A robot's hand must come off its wrist quickly, since the forearm's cover can only be pulled off over it. Design the piece that stays on the wrist and carries the hand. Datum: the wrist's face and axis.

- Wrist: M3 threads at x ±7, y ±13.5, and two reamed holes for 3 mm dowels at x ±13.5.
- A sleeve of 7 mm for the motor's lead leaves the wrist at y = -15 and must pass.
- Hand: a plastic palm with a round socket, 40.3 mm wide and 20 mm deep. One M4 screw comes in through its side along x, 14 mm below the face.
- Load: hand and card together weigh 0.6 kg; the wrist motor turns with up to 5 N m.
- 120 a year.

One side screw should free the hand, so the piece is a plug that fills the socket. I turn it from 6061 bar, 39.8 mm across and 20 mm long, with a 1 mm chamfer to find the hole. That leaves 0.5 mm in the socket. A thread in metal also lasts when the hand comes off often; in the plastic palm it wouldn't.

The M4 thread is 10 mm deep. At a radius of 20 mm the motor's 5 N m puts 250 N on the screw, which it bears easily.

Four M3 screws hold the plug to the wrist. Their 6 mm counterbores go 16 mm deep and leave a 4 mm seat, so short screws do. Two dowels take the turning.

The lead's hole is 7.2 mm. Between it and the nearest counterbores only 0.6 mm of wall is left. That wall carries nothing, but the drill must run true.

CAD program (CadQuery, mm):

```python
"""Wrist plug."""

import cadquery as cq

PITCH = {2: 0.4, 3: 0.5, 4: 0.7, 5: 0.8, 6: 1, 8: 1.25}
CLEAR = {2: 2.4, 3: 3.4, 4: 4.5, 5: 5.5, 6: 6.6, 8: 9}
MOUNT_BOLTS = [(x, y) for x in (-7, 7) for y in (-13.5, 13.5)]
DOWEL = (3, 10)
MOUNT_DOWELS = [(-13.5, 0), (13.5, 0)]
HUB_CABLE = (7, 15)
PLUG_D, PLUG_L, PLUG_SCREW_Z = 40, 20, -14


def blind(plane, origin, d, depth):
    """A tapped blind hole down the plane's -z, the drill going 3 pitches on."""
    hole = cq.Workplane(plane, origin=origin).circle(d / 2).extrude(-depth)
    drill = cq.Workplane(plane, origin=origin).circle((d - PITCH[d]) / 2).extrude(-(depth + 3 * PITCH[d]))
    return hole.union(drill)


PLUG_SEAT = 4

plug = (
    cq.Workplane("XY")
    .circle(PLUG_D / 2 - 0.1)
    .extrude(-PLUG_L)
    .faces("<Z")
    .chamfer(1)
    # mount bolts, their heads sunk from below
    .faces("<Z")
    .workplane(origin=(0, 0, -PLUG_L))
    .pushPoints(MOUNT_BOLTS)
    .cboreHole(CLEAR[3], 6, PLUG_L - PLUG_SEAT)
    # cable
    .faces(">Z")
    .workplane(origin=(0, 0, 0))
    .pushPoints([(0, -HUB_CABLE[1])])
    .hole(HUB_CABLE[0] + 0.2)
    # dowels
    .faces(">Z")
    .workplane(origin=(0, 0, 0))
    .pushPoints(MOUNT_DOWELS)
    .hole(DOWEL[0], DOWEL[1] / 2 + 1)
    # side screw
    .cut(blind("YZ", (PLUG_D / 2 - 0.1, 0, PLUG_SCREW_Z), 4, 10))
)

result = plug
```
